The tilting trowel of a plastering machine is held open by a hook that pulls on a 10 mm shoulder screw, which stands on a side sheet of 3 mm stainless steel and passes its M8 thread, 13 mm long, through an 8.2 mm hole. This part backs the sheet on its inner side, gives the screw its thread and spreads the load: about 560 N, acting 8 mm outside the sheet's outer face, at every pass of the machine and in wet mortar. From the hole's centre, a stiffening tube's face lies 13 mm toward the wall and runs from 12 to 52 mm above it, and 25 mm of depth is free behind the sheet; one is needed per machine, 300 a year.

Three millimetres of sheet hold little more than two turns of an M8 thread, and the hook also tips the screw with 560 N × 8 mm = 4.5 N m. So a thick pad is welded behind the hole.

The screw's thread is 13 mm long and loses 3 mm in the sheet. A pad 10 mm thick uses all the rest, and the thread ends flush with its back.

Its width is limited by the stiffening tube, 13 mm from the hole. At 22 mm wide it leaves 2 mm there. Height is free, so the pad is 70 mm tall and passes the load to a long strip of the thin sheet.

It is 304 like the sheet, so the two weld well and neither rusts. It is laser cut with rounded corners and tapped after welding, when heat can no longer distort the thread.

CAD program (build123d, mm):

```python
"""Catch pad."""

from build123d import *

MIDDLE = [(0, 0)]
RIGHT = (1, 0, 0)
UP = (0, 0, 1)
CATCH_PAD = (22, 70, 10)


def level(z=0, origin=Vector()):
    return Plane(Vector(0, 0, z) - origin, RIGHT, UP)


def outline(plane, *corners):
    """A polygon; a third number rounds that corner."""
    with BuildSketch(plane) as shape:
        Polygon(*[corner[:2] for corner in corners], align=None)
        for u, v, *radius in corners:
            if radius:
                fillet(shape.vertices().sort_by_distance((u, v, 0))[0], radius[0])
    return shape.sketch


def patch(plane, us, vs, *radius):
    """A rectangle between two pairs of limits."""
    return outline(plane, *[(us[i], vs[k], *radius) for i, k in ((0, 0), (1, 0), (1, 1), (0, 1))])


def span(size, middle=0):
    return middle - size / 2, middle + size / 2


def discs(plane, centres, d):
    with BuildSketch(plane) as shape:
        with Locations(*centres):
            Circle(d / 2)
    return shape.sketch


def cut(sketch, depth):
    """Sinks a sketch into the piece that is being built."""
    extrude(sketch, amount=-depth, mode=Mode.SUBTRACT)


def holes(plane, centres, d, depth):
    cut(discs(plane, centres, d), depth)


with BuildPart() as pad:
    extrude(patch(level(), span(CATCH_PAD[0]), span(CATCH_PAD[1]), 6), amount=CATCH_PAD[2])
    holes(level(CATCH_PAD[2]), MIDDLE, 8, CATCH_PAD[2])

result = pad.part
```
